A lead screw moves a bellows' end cap 101.6 mm, and this part links the two. Sideways and up from the cap's axis, it meets the 38 mm cap's four M4 threads at ±12.8 and ±6.8 mm; a guide-rod bush, 16.05 mm outside, at -16 and 45.5; and at 16 and 45.5 the screw's nut, with a 19.95 mm spigot, a 37 mm flange on the cap's side and two 4.5 mm holes 14.5 mm above and below its centre. An M4 pointer stands on top, 5 mm from the cap's face; the part must slide on over two bent water pipes, together 15.4 mm wide and 24.4 mm high, and run between bars 85 mm apart, under a cover 77 mm up; air pulls the cap away with 72 N, the nut pushes 290 N at the stops, two 22 mm collars on the guide rod that meet this part's outer face and the bush's inner end, and the bake is at 230 °C; build 40 yearly.

The pull acts on the cap's axis but the screw stands 48 mm from it, so the carriage has to resist tilting. It is milled from 24 mm aluminium plate, which is light. The thickness gives the bush a long seat: 72 N x 48 mm / 24 mm = 144 N at each edge as it travels. The inner stop loads the seat most, because the nut pushes 32 mm from the rod: 290 N x 32 mm + 72 N x 16 mm = 10.4 N m sideways and 72 N x 45.5 mm = 3.3 N m up and down, together 10.9 N m, or about 455 N at each edge. Spread along the seat, that is 6 x 10,900 N mm / (16 mm x (24 mm)²) = 7 N/mm² at most, which the aluminium bears easily. The bores for bush and nut are cut in one set-up, because rod and screw would bind if these were not parallel.

The nut's flange lies on the cap's side. Air draws the carriage against it, and at the inner stop two M4 screws take 145 N each. Four through holes take the cap's screws, at 18 N each.

A 17 x 27 mm window passes the bent pipes with about 0.8 mm at the sides and 1.3 mm above and below. The lower part is only as wide as the cap, 38 mm, and the upper part widens to 58 mm round the two seats.

CAD program (build123d, mm):

```python
"""Carriage. x runs sideways and y up from the cap's axis; the cap lies against the face at z = 24."""

from math import cos, radians, sin
from typing import NamedTuple
from build123d import *

def ring(diameter, count, start=0):
    angles = [radians(start + 360 * i / count) for i in range(count)]
    return [(diameter / 2 * cos(a), diameter / 2 * sin(a)) for a in angles]


PITCH = {3: 0.5, 4: 0.7, 5: 0.8, 6: 1, 12: 1}
CLEAR = {3: 3.4, 4: 4.5, 5: 5.5, 6: 6.6}
SUNK = 2.24  # a countersunk head, in thread diameters
DRIVE_Y, DRIVE_Z = 16, 45.5
SCREW_AT = (DRIVE_Y, DRIVE_Z)
ROD_AT = (-DRIVE_Y, DRIVE_Z)
LEAD_IN = 0.5
CARRIAGE_X, CARRIAGE_T, CARRIAGE_W, CARRIAGE_ZS = 26, 24, 58, (27, 64)
PASS_W, PASS_H, PASS_R = 17, 27, 3.5  # the carriage passes over the splayed tubes
BUSH_D = 16
NUT_D = 20
NUT_HOLES = ring(29, 2, 90)
POINTER_X = 45
STUD_L = 7
BELLOWS_D = 38
CAP_SCREWS = ring(29, 2, 28) + ring(29, 2, -28)
DOWN = (0, 0, -1)
MY = (0, -1, 0)
BASE = (Align.CENTER, Align.CENTER, Align.MIN)


class Holes(NamedTuple):
    """Like holes: their mouths and the way in. A tapped hole's depth is that of its thread."""
    name: str
    places: list
    way: tuple
    d: float
    depth: float
    kind: str = "through"  # through or blind; flat, tapped, reamed, bored, chamfered or countersunk

    @property
    def core(self):
        return self.d - PITCH[self.d] if "tapped" in self.kind else self.d

    @property
    def core_depth(self):
        return self.depth + {"blind tapped": 2, "blind flat tapped": 1.5}.get(self.kind, 0) * PITCH.get(self.d, 0)

    @property
    def sink(self):
        if "chamfered" in self.kind:
            return self.d + 2 * LEAD_IN
        return SUNK * next(m for m in CLEAR if CLEAR[m] == self.d) if "countersunk" in self.kind else 0


def level(places, z):
    return [(u, v, z) for u, v in places]


def about(centre, places):
    return [(centre[0] + u, centre[1] + v) for u, v in places]


def drill(table):
    for h in table:
        with Locations(*[Plane(origin=p, z_dir=h.way) for p in h.places]):
            Cylinder(h.d / 2, h.depth, align=BASE, mode=Mode.SUBTRACT)
            if h.core_depth > h.depth:
                Cylinder(h.core / 2, h.core_depth, align=BASE, mode=Mode.SUBTRACT)
            if h.kind == "blind":  # the drill's point
                with Locations((0, 0, h.depth)):
                    Cone(h.d / 2, 0, 0.3 * h.d, align=BASE, mode=Mode.SUBTRACT)
            if h.sink:
                Cone(h.sink / 2, h.d / 2, (h.sink - h.d) / 2, align=BASE, mode=Mode.SUBTRACT)


def outline(*corners):
    """A polygon in the open sketch; a corner's third number is its radius."""
    Polygon(*[c[:2] for c in corners], align=None)
    for u, v, r in [c for c in corners if len(c) == 3]:
        fillet(vertices().sort_by_distance((u, v, 0))[0], r)


CARRIAGE_HOLES = [
    Holes("cap screws", level(CAP_SCREWS, CARRIAGE_T), DOWN, CLEAR[4], CARRIAGE_T),
    Holes("bush seat", level([ROD_AT], CARRIAGE_T), DOWN, BUSH_D, CARRIAGE_T, "through bored"),
    Holes("nut seat", level([SCREW_AT], CARRIAGE_T), DOWN, NUT_D, CARRIAGE_T, "through bored"),
    Holes("nut screws", level(about(SCREW_AT, NUT_HOLES), CARRIAGE_T), DOWN, 4, 9, "blind tapped"),
    Holes("pointer", [(0, CARRIAGE_ZS[1], POINTER_X - CARRIAGE_X)], MY, 4, STUD_L + 1.5, "blind tapped")]

w, r, (lo, hi) = CARRIAGE_W / 2, BELLOWS_D / 2, CARRIAGE_ZS
with BuildPart() as part:
    with BuildSketch():
        outline((-r, 0), (r, 0), (r, lo, 6.5), (w, lo, 3), (w, hi, 3), (-w, hi, 3), (-w, lo, 3), (-r, lo, 6.5))
        Circle(r)
        RectangleRounded(PASS_W, PASS_H, PASS_R, mode=Mode.SUBTRACT)
    extrude(amount=CARRIAGE_T)
    drill(CARRIAGE_HOLES)

result = part.part
```
